Warm air leaves a wall-hung equipment cabinet through its roof, which carries two fans underneath. Positions are from the middle of the frame in plan; depths are down from the roof's outer face.

1. Fans: 119 mm square, 38 mm deep, 0.5 kg each, 115 mm bore, 48 mm hub, M4 threads on a 104.8 mm square. Guard and screw heads add 6 mm below. Equipment starts at depth 52.8.
2. Either fan alone must pass 22 l/s (400 W at a 15 K rise); no opening may admit a 12.5 mm ball.
3. Frame: M6 threads 265 mm to each side, 194.5 and 248.5 mm ahead and behind. Uprights end at depth 38, outer faces 299 mm out. Between them hang lift-off sides, 463 mm wide, their tops at depth 39.5.
4. The door's 5 mm top pivot enters at depth 38, 292 mm out and 303.5 mm ahead, on either side, with 16 N sideways.
5. A 45 mm cable bundle enters 207.5 mm behind; its cover has M4 screws 350 mm apart.

Yearly need: 3,000, for dry rooms.

The fans set the layout. They sit side by side, 200 mm between centres, in the middle of the roof's depth. Below 1.2 mm of sheet, fan, guard and screw heads reach depth 45.2, so 7.6 mm remains above the equipment.

Each outlet is a grille cut in the roof itself, which saves an outer guard: four rings of 4.5 mm slots, broken by six 3 mm spokes. That opens about 42 cm², half of the fan's annulus. The loss is accepted to keep fingers out; flow with one fan has to be tested.

The roof is 1.21 mm DC01, turret punched, with the ring slots nibbled, then folded, welded at the corners and powder coated. Skirts 38 mm deep reach the uprights. The front one turns in 25 mm to hold a 5.4 mm pivot hole at each side. Slots in the front and side skirts are 3 × 26 mm. The cable opening is 336.5 × 52.5 mm.

The part in FreeCAD (millimetres):

```python
"""Roof."""

import math
import FreeCAD as App
import Part
from FreeCAD import Vector

T = 1.21
BEND, SEAM, RELIEF = 2 * T, 0.3, 2
CLEAR, CLINCH = {4: 4.5, 5: 5.5, 6: 7}, {4: 5.4, 6: 8.7}  # holes for screws and for clinch nuts, by thread
WIDTH = 598
DEPTH = 600
FRAME_D, DOOR_ROOM, SKIRT = 573, 24, 38
SIDE = WIDTH / 2
END = FRAME_D / 2
FRONT = -END - DOOR_ROOM
REAR = FRONT + DEPTH
CENTRE = FRONT + DEPTH / 2
FRONT_LEDGE, SIDE_LEDGE = 25, 9.5
VENT_W, VENT_L, VENT_PITCH = 3, 26, 6
FRONT_VENTS = 75
SIDE_VENTS = 78
TRAY_SCREW_X, TRAY_SCREW_Y = 265, (-248.5, -194.5, 194.5, 248.5)
ENTRY, ENTRY_R, ENTRY_Y = (336.5, 52.5), 6, REAR - 82
COVER_SCREWS = (-175, 175)
FANS = [(100, CENTRE), (-100, CENTRE)]
FAN_HOLES = 104.8
RINGS, RING_W, SPOKES, SPOKE_W = (27, 36.5, 46, 55.5), 4.5, 6, 3
PIVOT_IN, PIN_D, PIN_PLAY = 7, 5, 0.4
PIVOT_X, PIVOT_Y = SIDE - PIVOT_IN, FRONT + PIVOT_IN
PANEL_W = 463


def edge(x, y, outward):
    """The plane across an edge of a tray: x outward, y up its wall."""
    dx, dy = outward
    turn = App.Rotation(Vector(dx, dy, 0), Vector(0, 0, 1), Vector(dy, -dx, 0), "XYZ")
    return App.Placement(Vector(x, y, 0), turn)


def folded(plane, height, up, wall_end, lip, length):
    """A strip with one bend, centred at a height: its wall runs to wall_end, its lip goes inward."""
    start = -length / 2

    def arc(r):
        k = r * math.sqrt(0.5)
        return Part.Arc(
            Vector(-BEND + r, height, start),
            Vector(-BEND + k, height + up * k, start),
            Vector(-BEND, height + up * r, start),
        ).toShape()

    def lines(*points):
        return Part.makePolygon([Vector(x, y, start) for x, y in points]).Edges

    outer, inner = height + up * BEND, height + up * (BEND - T)
    outline = Part.Wire(
        [arc(BEND)]
        + lines((0, height), (0, wall_end), (-T, wall_end), (-T, height))
        + [arc(BEND - T)]
        + lines((-BEND, inner), (-lip, inner), (-lip, outer), (-BEND, outer))
    )
    strip = Part.Face(outline).extrude(Vector(0, 0, length))
    strip.Placement = plane
    return strip


def wall(plane, length, flat_top, reach):
    """A wall folded up from a tray; its flat reaches on to close the corners."""
    fold = folded(plane, BEND, -1, flat_top, 2 * BEND, length)
    flat = Part.makeBox(T, flat_top - BEND, reach, Vector(-T, BEND, -reach / 2))
    flat.Placement = plane
    return fold.fuse(flat)


def ledge(plane, lip, length):
    """A strip of wall with a lip folded in at the top of the skirt."""
    return folded(plane, SKIRT - BEND, 1, BEND, lip, length)


def holes(points, d, z=0):
    """Cutters for holes through the sheet whose underside is at z."""
    return [Part.makeCylinder(d / 2, T, Vector(x, y, z)) for x, y in points]


def vents(plane, count):
    first = -(count - 1) * VENT_PITCH / 2 - VENT_W / 2
    row = Part.makeCompound([
        Part.makeBox(T, VENT_L, VENT_W, Vector(-T, (SKIRT - VENT_L) / 2, first + i * VENT_PITCH))
        for i in range(count)
    ])
    row.Placement = plane
    return row


def tray(pattern):
    """The roof, drawn upside down: skirts, ledges, screw and pivot holes, cable entry and vents.

    z is the depth from its outer face; y runs to the rear from the middle of the frame.
    """
    across, along, inside = WIDTH - 2 * BEND, DEPTH - 2 * BEND, WIDTH - 2 * (T + SEAM)
    front = edge(0, FRONT, (0, -1))
    base = Part.makeBox(across, along, T, Vector(-across / 2, CENTRE - along / 2, 0))
    folds = [
        wall(front, across, SKIRT - BEND, inside),
        ledge(front, FRONT_LEDGE, inside),
        wall(edge(0, REAR, (0, 1)), across, SKIRT, inside),
    ]
    for s in (1, -1):
        notch_w = PANEL_W + 2 * RELIEF
        notch = Part.makeBox(
            T, notch_w, BEND + T, Vector(s * (SIDE - T / 2) - T / 2, -notch_w / 2, SKIRT - BEND - T)
        )
        folds.append(wall(edge(s * SIDE, CENTRE, (s, 0)), along, SKIRT, DEPTH).cut(notch))
        folds.append(ledge(edge(s * SIDE, 0, (s, 0)), SIDE_LEDGE, PANEL_W))
    part = base.multiFuse(folds).removeSplitter()

    entry = Part.makeBox(*ENTRY, T, Vector(-ENTRY[0] / 2, ENTRY_Y - ENTRY[1] / 2, 0))
    entry = entry.makeFillet(ENTRY_R, [e for e in entry.Edges if e.BoundBox.ZLength > T / 2])
    cutters = holes([(s * TRAY_SCREW_X, y) for s in (1, -1) for y in TRAY_SCREW_Y], CLEAR[6])
    cutters.append(entry)
    cutters += holes([(PIVOT_X, PIVOT_Y), (-PIVOT_X, PIVOT_Y)], PIN_D + PIN_PLAY, SKIRT - T)
    cutters += holes([(x, ENTRY_Y) for x in COVER_SCREWS], CLINCH[4])
    cutters.append(vents(front, FRONT_VENTS))
    for s in (-1, 1):
        cutters.append(vents(edge(s * SIDE, 0, (s, 0)), SIDE_VENTS))
    return part.cut(cutters + pattern)


def ring_arc(radius):
    """The angles between which the middle line of a grille slot runs."""
    start = (SPOKE_W + RING_W) / 2 / radius
    return start, 2 * math.pi / SPOKES - start


def polar(radius, angle, along=0):
    """The point at a radius and angle, moved along the tangent there."""
    c, s = math.cos(angle), math.sin(angle)
    return Vector(radius * c - along * s, radius * s + along * c, 0)


def grille():
    """Cutter for the slots of one fan grille, centred on the origin."""
    slots = []
    for radius in RINGS:
        inner, outer = radius - RING_W / 2, radius + RING_W / 2
        for spoke in range(SPOKES):
            a, b = (angle + spoke * 2 * math.pi / SPOKES for angle in ring_arc(radius))
            middle = (a + b) / 2
            arcs = [
                Part.Arc(polar(outer, a), polar(outer, middle), polar(outer, b)),
                Part.Arc(polar(outer, b), polar(radius, b, RING_W / 2), polar(inner, b)),
                Part.Arc(polar(inner, b), polar(inner, middle), polar(inner, a)),
                Part.Arc(polar(inner, a), polar(radius, a, -RING_W / 2), polar(outer, a)),
            ]
            outline = Part.Wire([arc.toShape() for arc in arcs])
            slots.append(Part.Face(outline).extrude(Vector(0, 0, T)))
    return Part.makeCompound(slots)


grilles = []
for x, y in FANS:
    grilles.append(grille().translated(Vector(x, y, 0)))
    grilles += holes(
        [(x + i * FAN_HOLES / 2, y + j * FAN_HOLES / 2) for i in (-1, 1) for j in (-1, 1)], CLEAR[4]
    )

result = tray(grilles)
Part.show(result)
```
